To set a rat trap, the user presses a wire lever down onto its mesh roof. The roof, 0.5 mm punched sheet, would dent, so something beneath it has to carry the force into the side walls.

The lever's tip lands on the roof's midline, about 82 mm behind the tunnel's front edge, and the thumb presses with up to 20 N. The roof is 76 mm wide; the walls lean out from its corners at 15.3° off upright. At each corner there is a diamond opening, 8.8 mm across and 7.8 mm along the tunnel, centred 77 mm behind the front edge. The part is pushed in from one side, after the tunnel is bent, and must stay in. The rat needs the space below: keep within 10 mm of the roof. Wet surroundings; 3,000 a year.

The force comes down in the middle of a 79 mm span, so this is a simple beam: 20 x 79 / 4 = 395 N·mm. A 3 mm wire of S355 takes it at 395 / 2.65 = 149 MPa, and sags 0.26 mm. In 2 mm wire the stress would be 503 MPa, and the bar would stay bent.

It is a straight wire, resting in the lower corners of the two openings. There its top is 0.6 mm below the roof, so the mesh gives little more than that before the bar carries it.

Outside the walls, the last 2.5 mm of each end is pinched to 1.2 mm thick, which spreads it to 5.9 mm. Where the bar sits, the opening is only about 4 mm wide, and the roof keeps the bar from rising to the wider part. So it can't slide out.

The wire is cut to length and zinc plated, pushed in, and flattened with toggle pliers.

CAD program (CadQuery, mm):

```python
"""Stop bar."""

from math import atan, cos, degrees, pi, radians, sin
import cadquery as cq

T = 0.5                     # galvanised sheet, plain or pierced
BEND_R = 0.5                # inside radius of bends and hems; tighter would craze the zinc
K = 0.38                    # place of the neutral layer in a bend
ROOF_X = 38
SLOPE = 15.3                # walls off upright
PITCH_X, PITCH_Y = 11, 9
STRAND = 0.9                # wider than expanded metal's, since flat strands are weaker than twisted ones
CORNER_COLUMN = 7
BAR_D = 3
PINCH_L, PINCH_T = 2.5, 1.2         # its flattened ends


def sind(angle):
    return sin(radians(angle))


def cosd(angle):
    return cos(radians(angle))


OUT_R = BEND_R + T
WALL_U = ROOF_X + radians(90 - SLOPE) * (BEND_R + K * T)   # where the wall begins in the flat mesh
WALL_X = ROOF_X + OUT_R * cosd(SLOPE)
STRAND_ANGLE = degrees(atan(PITCH_Y / PITCH_X))
DIAMOND_X = (PITCH_X - STRAND / sind(STRAND_ANGLE)) / 2
STOP_SEAT = DIAMOND_X - BAR_D / 2 / sind(STRAND_ANGLE) / cosd(SLOPE)    # in a diamond's lower corner
STOP_X = WALL_X + (CORNER_COLUMN * PITCH_X / 2 + STOP_SEAT - WALL_U) * sind(SLOPE)

bar = cq.Workplane("YZ").circle(BAR_D / 2).extrude(STOP_X, both=True)
pinches = (
    cq.Workplane("XY")
    .rarray(2 * STOP_X + PINCH_L, 1, 2, 1)
    .box(PINCH_L, pi * BAR_D**2 / 4 / PINCH_T, PINCH_T)
)

result = bar.union(pinches)
```
